The lifting handle of a pool robot swings 81° each way on two pins, one in each side of the chassis. Count from the chassis wall outward.

A round socket, 8.5 mm deep, has a bore of 19.8 mm at the wall and 20.0 mm at its mouth. In its middle stands a post, 9 mm across and level with the mouth, cored for a 4.2 x 13 mm thread-forming screw with an 8 mm head. The handle's plastic eye lies from 9 to 24 mm, with a bore of 20.7 mm inboard and 20.4 mm outboard. A side plate stands at 33 mm; the pin goes in and out through a 30 mm hole in it.

If someone grabs the handle at one end, a pin carries up to 200 N, at the eye's narrow outer end. It runs wet, with sand and no grease, and must come off with a screwdriver. Forty thousand a year cover two per robot.

With 200 N at the eye's outer end, 15.5 mm beyond the socket, the pin bends with 3,100 N mm. A sleeve of about 20 mm outside and 15 mm inside takes that at 5.8 MPa. So plastic will do, and acetal slides well when wet and doesn't corrode.

The sleeve starts 1 mm off the wall and fills the socket, so the socket carries the load and the screw only holds the pin in. It grows from 19.6 to 20.0 mm outward, which is its draft, and leaves the eye about 0.2 mm a side at the outer end and 0.5 mm at the inner.

A 2.5 mm web across the bore rests on the post and takes the screw, whose head lies sunk in the hollow. A collar 28 mm across keeps the eye on. It sits at 24.5 mm, so tightening the screw can't clamp the handle. A core pin from each half of the mould forms the bore.

The model, in OpenSCAD:

```openscad
// Pivot pin. z runs outward from the robot's middle plane; the chassis wall is at z = 151.

$fn = 96;

WALL = 2.5;
CLEAR = 4.6;  // clearance diameter for 4.2
CHASSIS_Y = 151;
PIVOT_D = 20;
ARM_IN = 160;
ARM_OUT = 175;
PIVOT_SEAT = ARM_IN - 0.5;

r = PIVOT_D / 2;
seat = PIVOT_SEAT;

outside = [
    [r - 0.7, CHASSIS_Y + 1],
    [r - 0.2, CHASSIS_Y + 1.6],
    [r + 0.02, ARM_OUT + 0.5],
    [r + 4, ARM_OUT + 0.5],
    [r + 4, ARM_OUT + 2.7]
];

inside = [
    [r - 2.4, ARM_OUT + 2.7],
    [r - 2.7, seat + WALL],
    [CLEAR / 2, seat + WALL],
    [CLEAR / 2, seat],
    [r - 2.7, seat],
    [r - 2.5, CHASSIS_Y + 1]
];

module pin() {
    rotate_extrude()
        polygon(concat(outside, inside));
}

pin();
```
